The knife of a slicing machine sits on a long tube arm, which must come off its lift as a unit. Design the plate at the arm's root; 25 a year.

Datum: the lift's flat, upright side face; arm's underside (z = 0), arm's front (y = 0).
- The arm, a 30 x 50 mm tube, is welded to the plate over y = 0 to 30, z = 0 to 50. Two 4 mm gussets lie behind it, 16 mm wide, at z = 4 and 46.
- The lift's face reaches back to y = 67. At y = 28 it is 70 mm high. It falls at 45 degrees to 50 mm at y = 8.
- M8 screws come through the 20 mm thick lift part and may reach 10 mm beyond its face. Two 5 mm dowels fix the position.
- Two cables, 7 and 4 mm, pass at z = 18 into the tube. They come from behind in an open groove in the lift's face, 16 mm high, which ends at y = 7.
- The blade, 540 mm from the face, takes 700 N towards the front, or 680 N up or down.

The frontward force gives 700 x 0.54 = 378 N m at the joint. The plate pivots on its front edge, so the screws belong far back. I extend it 16 mm behind the tube and 20 mm above it, to 46 x 70 mm, with the corner cut to the lift's outline.

Two M8 threads at y = 37 then carry about 5 kN each, or 136 MPa. The third, at y = 9, holds the front. At 12 mm the plate takes the 10 mm of screw without letting it into the tube.

Two 5 mm dowel holes, reamed 0.03 mm under size, lie 41 mm apart across the plate, so the arm goes back square. A 20 x 16 mm window lets the cables into the tube.

It is 304 stainless plate, for welding and washing. Outline and window are laser-cut; the holes are tapped and reamed from the lift's side once the arm and gussets are welded on, as the heat would pull them.

The lower dowel hole, at y = 40 and z = 5, stops 10 mm deep from the lift's face, as right through it would come out under the lower gusset, in its weld. That is room for half of a 16 mm dowel, and the drill's point, 1.5 mm deeper, still ends inside the 12 mm plate.

CAD program (CadQuery, mm):

```python
"""Arm root. x = 0 is the lift's face and z = 0 the arm's underside, but the arm's front lies at y = -50.
Heights among the constants count from the floor, with the arm's underside at 768."""

import cadquery as cq

DOWEL_FIT = 0.03  # dowel holes are reamed this much under size
DOWEL_DEPTH = 10  # of the lower dowel hole; the drill's point, 1.5 deeper, is not drawn
TONGUE_TOP = 838
ROOT_T = 12
ROOT_BACK = -4
ARM_W = 30
ARM_H = 50
ARM_Y = -35
ARM_Z = 793
ROOT_BOLTS, ROOT_DOWELS = [(-41, 803), (-13, 803), (-13, 828)], [(-27, 810), (-10, 773)]  # y, z; 700 N at the blade pulls on an M8 with 5 kN
DUCT_W = 16
DUCT_LEVEL = 786

ARM_FRONT, ARM_BACK, ARM_FOOT = ARM_Y - ARM_W / 2, ARM_Y + ARM_W / 2, ARM_Z - ARM_H / 2


def root_outline(back):
    """The plate's side view, which follows the lift's face; heights count from the arm's underside."""
    top = TONGUE_TOP - ARM_FOOT
    return (
        cq.Workplane("YZ")
        .polyline([(ARM_FRONT, 0), (back, 0), (back, top), (ARM_BACK - 2, top), (ARM_BACK - 2 - (top - ARM_H), ARM_H), (ARM_FRONT, ARM_H)])
        .close()
    )


def root_holes(places, d, depth=ROOT_T):
    return (
        cq.Workplane("YZ")
        .pushPoints([(y, z - ARM_FOOT) for y, z in places])
        .circle(d / 2)
        .extrude(depth)
    )


# cable way
duct = (
    cq.Workplane("YZ")
    .center(ARM_Y + 2, DUCT_LEVEL - ARM_FOOT)
    .rect(20, DUCT_W)
    .extrude(ROOT_T)
    .edges("|X")
    .fillet(4)
)

result = (
    root_outline(ROOT_BACK)
    .extrude(ROOT_T)
    .cut(duct)
    .cut(root_holes(ROOT_BOLTS, 8))
    .cut(root_holes(ROOT_DOWELS[:1], 5 - DOWEL_FIT))
    .cut(root_holes(ROOT_DOWELS[1:], 5 - DOWEL_FIT, DOWEL_DEPTH))  # stops short of the lower gusset's weld
)
```
